Three lines enter a boiler's sealed combustion chamber through one window in its steel front plate. This part closes the window round them.

- Datum: the centre of the window, which is 28 wide and 36 high.
- The lines cross at mid-height: a 4 mm aluminium gas pipe 5 mm to the left, and two 3 mm leads 3 and 9 mm to the right.
- Both leads arrive with their end fittings on, too large to thread through a close hole.
- A steel plate, 56 wide and 46 high with 4 mm corners, presses from outside. It has a 26 x 12 slot for the lines.
- Two 3.5 mm screws stand 21 mm left and right. When they are tight, the steel faces are 2.5 mm apart.
- The front plate may reach 200 °C; the pressure is a few pascals.
- It must come apart for service.
- Yearly need: 3,000.

The seal has to grip three round lines and two flat faces at once, so it needs a solid, elastic sheet. I choose silicone, in a heat-stabilised grade, because 200 °C is the limit of ordinary silicone.

A 3 mm sheet squeezed to 2.5 is compressed by 17%, but only round the rim of the window. At the lines, the window and the plate's slot leave the sheet free on both sides, so the squeeze cannot be relied on to close the holes. Holes of the lines' own sizes, 4, 3 and 3 mm, would have no grip of their own. The pipe's hole is therefore 0.5 mm smaller than the pipe, 3.5 mm, so that the sheet is stretched onto it. The leads' holes are left at the leads' own 3 mm: the slit that lets the leads in runs into them, and in a smaller hole a lead would only force the slit open. Sealant closes them instead. The narrowest web, between the two leads, is 3 mm, as wide as the sheet is thick, so a steel-rule die can cut it cleanly.

The outline matches the pressing plate. It overlaps the window by 14 mm at the sides, where the screws pass, and by 5 mm above and below. A knife slit from the edge lets the two leads in sideways, and the squeeze closes it again at the rim. Inside the window nothing presses it shut, so its lips and the holes of the two leads must be smeared with heat-resistant silicone sealant before the plate goes on; a knife parts them again for service.

The part in CadQuery (millimetres):

```python
"""Pilot gasket."""

import cadquery as cq

PILOT_Y = -30
PILOT_PIPE_D = 4
LEAD_Y = (PILOT_Y, -22, -16)
LEAD_HOLE_Y = -25
LEAD_SCREW_PITCH = 42
LEAD_PLATE = (56, 46, 4)
LEAD_SCREW_Y = (LEAD_HOLE_Y - LEAD_SCREW_PITCH / 2, LEAD_HOLE_Y + LEAD_SCREW_PITCH / 2)
LEAD_GASKET_T, LEAD_GASKET_HOLES = 3, list(zip(LEAD_Y + LEAD_SCREW_Y, (PILOT_PIPE_D - 0.5, 3, 3, 3.5, 3.5)))  # stretched onto the pipe

# A knife slit lets the two leads in from the edge; it is not drawn
length, width, corner_r = LEAD_PLATE
part = (
    cq.Workplane("XY")
    .box(length, width, LEAD_GASKET_T, centered=(True, True, False))
    .edges("|Z")
    .fillet(corner_r)
)
for y, d in LEAD_GASKET_HOLES:
    part = part.cut(
        cq.Workplane("XY").moveTo(y - LEAD_HOLE_Y, 0).circle(d / 2).extrude(LEAD_GASKET_T)
    )

result = part
```
